On the left of the loading cradle, a slim rod carries three ball studs that support a wafer cassette. It is held at its front in a side block, in a 9.53 mm bore 29 mm long. All distances run back from the bore's front end.

The block has countersunk M4 holes in its outer side at 6.5 and 22.5 mm. The studs have 5 mm stems, 8 mm from foot to ball centre, tapped M2.5 in the foot. The ball centres must lie 12 mm from the rod's axis: at 79.5 mm leaning 45° inward from upright, at 89.5 mm straight inward, and at 185 mm upright.

With the cradle home, the deck is 7.5 mm below the axis, and the rod needs an adjustable rest on it at 155.5 mm. Allow for half the cassette's weight, 20 N, on the last stud before the rest lands. The cassette may touch the rod; nothing may shed particles in the cleanroom air. Make 300 a year.

Until its rest lands, this rod is a cantilever, so stiffness counts. In 9.5 mm stainless, 20 N on the last stud, 156 mm from the block, bends it about 20 × 156³ / (3 × 193,000 × 400) = 0.33 mm, leaving out the holes. Aluminium would bend nearly three times as much. Polished stainless also needs no coating that the cassette could rub off.

It is ground bar, 190.5 mm long, with turned ends; the holes are drilled as it is indexed round in soft jaws.

Each stud stands on a flat seat 4 mm from the axis, which puts its ball centre at 12. An M2.5 screw holds it from the opposite side. The screw's head seats 2 mm from the axis and is 2.5 mm high, so only its rim stands proud, by 0.2 mm.

Two M4 cross threads at the front take the side block's screws. A third, upright at 155.5 mm, takes a set screw as the adjustable rest.

CAD program (OpenSCAD, mm):

```openscad
// Left thin rod.

$fn = 96;

CLEAR = 2.9;  // M2.5
COUNTERBORE = 5.3;
SIDE_Y = 14.5;
THIN_D = 9.5;
THIN_L = 190.5;
THIN_CHAMFER = 0.6;
THIN_SCREW_Y = [21, 37];
THIN_SCREW_D = 4;
REST_SCREW_Y = 170;
STUD_SEAT = 4;
STUD_SEAT_D = 5.5;
STUD_SCREW_SEAT = 2;
BALL_STUDS = [[94, 45], [104, 90], [199.5, 0]];  // y, lean inward from upright
eps = 0.1;

module rod() {
    r = THIN_D / 2;
    c = THIN_CHAMFER;
    rotate([-90, 0, 0])
        rotate_extrude()
            polygon([
                [0, 0], [r - c, 0], [r, c],
                [r, THIN_L - c], [r - c, THIN_L], [0, THIN_L]
            ]);
}

module screw_hole() {
    cylinder(h = THIN_D + 2 * eps, d = THIN_SCREW_D, center = true);
}

// Stud seat on top, screw with its counterbore from below
module ball_stud() {
    translate([0, 0, STUD_SEAT])
        cylinder(h = THIN_D - STUD_SEAT, d = STUD_SEAT_D);
    cylinder(h = 2 * THIN_D, d = CLEAR, center = true);
    translate([0, 0, -THIN_D])
        cylinder(h = THIN_D - STUD_SCREW_SEAT, d = COUNTERBORE);
}

difference() {
    rod();

    for (y = THIN_SCREW_Y)
        translate([0, y - SIDE_Y, 0])
            rotate([0, 90, 0])
                screw_hole();

    translate([0, REST_SCREW_Y - SIDE_Y, 0])
        screw_hole();

    for (stud = BALL_STUDS)
        translate([0, stud[0] - SIDE_Y, 0])
            rotate([0, stud[1], 0])
                ball_stud();
}
```
